Inside a robot's ball-shaped head, two forks turn about level axes x and y that cross at the ball's centre. This part sits between them and carries both servos. Distances are from that centre, in mm.

- Servos: 28.5 x 46.5 x 34, horns toward +x and +y, front faces at 46. Each has four M2.5 threads in its side, 24 x 12 apart.
- Beside each horn: a 20 x 32 x 7 bearing from 50 to 57, held both ways, with a 1.5 thick retainer on four M2.5 screws, 30 square.
- Opposite each: a 5 x 13 x 4 bearing, outer face at 49.5, free to float on its pin.
- Fork arms start at 60.5 on the horn sides and 51.5 opposite. The latter have curved slots, 4.6 wide, 14.5 below the axis, for a stop that takes 350 N.
- Two leads rise through the middle.
- A visitor leans on the head with 100 N. 20 a year.

Four bearings have to lie on two crossing axes, and any error there makes the forks bind. One block of 6061 with all seats milled into it settles that better than bent sheet, whose angles vary.

It is a 5 mm floor with four lugs. The servos lie on the floor, screwed from below through eight holes, so each can be pushed against its horn's parts before it is fixed.

The horn-side lugs are 38 mm wide and 8.5 thick. Each has a press seat with a 29 mm shoulder that stops the outer ring; the retainer closes the other side. These lugs take all thrust. The opposite lugs are 22 wide and 16 thick, with a seat that leaves the small bearing's pin free.

That thickness also holds the stops: a 4 mm shoulder screw, sunk 4 mm into a close hole so that its thread doesn't bend. A 36 mm hole in the floor passes the leads.

The part in CadQuery (millimetres):

```python
"""Cradle. Each axis runs in two of its lugs: a 6804 beside the servo is held both ways, and a 695 opposite floats. The servos only turn the forks."""

import cadquery as cq

CLEAR = {2: 2.4, 2.5: 2.9, 3: 3.4, 4: 4.5, 5: 5.5}
PRESS = 0.02
SERVO = dict(w=28.5, l=46.5, h=34, nose=11.25, horn_d=20.5, horn_h=2, horn_pcd=16, m=2.5, tap=6, front=[(x, y) for x in (-11, 11) for y in (-8, 32)], side=[(y, z) for y in (4, 28) for z in (-11, -23)])
CRADLE_T, CRADLE_WING, CRADLE_HOLE_D, CRADLE_HOLE_AT, CRADLE_FLOOR, CRADLE_SERVO_FACE = 5, 33, 36, (-10, -10), -SERVO["w"] / 2, 46
IDLER_LUG_FACE, IDLER_LUG_W, IDLER_LUG_T, IDLER_LUG_TOP = 49.5, 22, 16, 10
IDLER_OD = 13
IDLER_W = 4
IDLER_SEAT_D = 12.99
IDLER_ROOM_D = 10
TRUNNION_OD = 32
TRUNNION_W = 7
TRUNNION_SHOULDER_D = 29
TRUNNION_FLANGE_T = 2
RETAINER_PITCH = 30
RETAINER_TAP = 7
HORN_LUG_FACE, HORN_LUG_W, HORN_LUG_T = CRADLE_SERVO_FACE + SERVO["horn_h"] + TRUNNION_FLANGE_T + TRUNNION_W, 38, 8.5
GIMBAL_STOP_SEAT_D = 4.05
GIMBAL_STOP_SUNK = 4
GIMBAL_STOP_TAP = 9.5
SLOT_R = 14.5


def corners(dx, dy, at=(0, 0)):
    return [(at[0] + i * dx / 2, at[1] + j * dy / 2) for i in (-1, 1) for j in (-1, 1)]


HORN_LUGS = [cq.Plane((HORN_LUG_FACE, 0, 0), xDir=(0, 0, 1), normal=(1, 0, 0)), cq.Plane((0, HORN_LUG_FACE, 0), xDir=(0, 0, -1), normal=(0, 1, 0))]
IDLERS = [cq.Plane((-IDLER_LUG_FACE, 0, 0), xDir=(0, -1, 0), normal=(-1, 0, 0)), cq.Plane((0, -IDLER_LUG_FACE, 0), xDir=(1, 0, 0), normal=(0, -1, 0))]
CRADLE_SCREWS = [(CRADLE_SERVO_FACE + z, -y) for y, z in SERVO["side"]] + [(-y, CRADLE_SERVO_FACE + z) for y, z in SERVO["side"]]
RETAINER_HOLES = corners(RETAINER_PITCH, RETAINER_PITCH)


def turned(points):
    """A solid of revolution about z, from (diameter, z) corners."""
    return cq.Workplane("XZ").polyline([(d / 2, z) for d, z in points]).close().revolve(360, (0, 0, 0), (0, 1, 0))


CRADLE_SIDE = [(IDLER_LUG_W / 2 * side, -IDLER_LUG_FACE) for side in (-1, 1)] + [(CRADLE_SERVO_FACE, -CRADLE_WING)] + [(HORN_LUG_FACE, HORN_LUG_W / 2 * side) for side in (-1, 1)]
CRADLE_OUTLINE = CRADLE_SIDE + [(y, x) for x, y in reversed(CRADLE_SIDE)]
HORN_BORE_L = HORN_LUG_T + 0.5


def bearing_seat(outside, seat_d, width, shoulder_d, length):
    """A seat with its lead-in, and the bore behind its shoulder."""
    return turned([(0, 0), (outside + 0.6, 0), (seat_d, -0.3), (seat_d, -width), (shoulder_d, -width), (shoulder_d, -length), (0, -length)])


floor = cq.Workplane("XY", origin=(0, 0, CRADLE_FLOOR))
cradle = (
    floor.polyline(CRADLE_OUTLINE).close()
    .pushPoints([CRADLE_HOLE_AT]).circle(CRADLE_HOLE_D / 2)
    .pushPoints(CRADLE_SCREWS).circle(CLEAR[2.5] / 2)
    .extrude(-CRADLE_T)
)
for middle, thickness, width, top in ((IDLER_LUG_T / 2 - IDLER_LUG_FACE, IDLER_LUG_T, IDLER_LUG_W, IDLER_LUG_TOP), (HORN_LUG_FACE - HORN_LUG_T / 2, HORN_LUG_T, HORN_LUG_W, HORN_LUG_W / 2)):
    for x, y, dx, dy in ((middle, 0, thickness, width), (0, middle, width, thickness)):
        lug = cq.Workplane("XY", origin=(x, y, CRADLE_FLOOR)).rect(dx, dy).extrude(top - CRADLE_FLOOR)
        cradle = cradle.union(lug)

idler_seat = bearing_seat(IDLER_OD, IDLER_SEAT_D, IDLER_W, IDLER_ROOM_D, IDLER_LUG_T)
for idler in IDLERS:
    cradle = (
        cradle.cut(cq.Workplane(obj=idler_seat.val().moved(idler.location)))
        .copyWorkplane(cq.Workplane(idler))
        .pushPoints([(0, -SLOT_R)])
        .cboreHole(3, GIMBAL_STOP_SEAT_D, GIMBAL_STOP_SUNK, depth=GIMBAL_STOP_SUNK + GIMBAL_STOP_TAP)
    )

horn_seat = bearing_seat(TRUNNION_OD, TRUNNION_OD - PRESS, TRUNNION_W, TRUNNION_SHOULDER_D, HORN_BORE_L)
for lug in HORN_LUGS:
    cradle = (
        cradle.cut(cq.Workplane(obj=horn_seat.val().moved(lug.location)))
        .copyWorkplane(cq.Workplane(lug))
        .pushPoints(RETAINER_HOLES)
        .hole(2.5, RETAINER_TAP)
    )

result = cradle
```
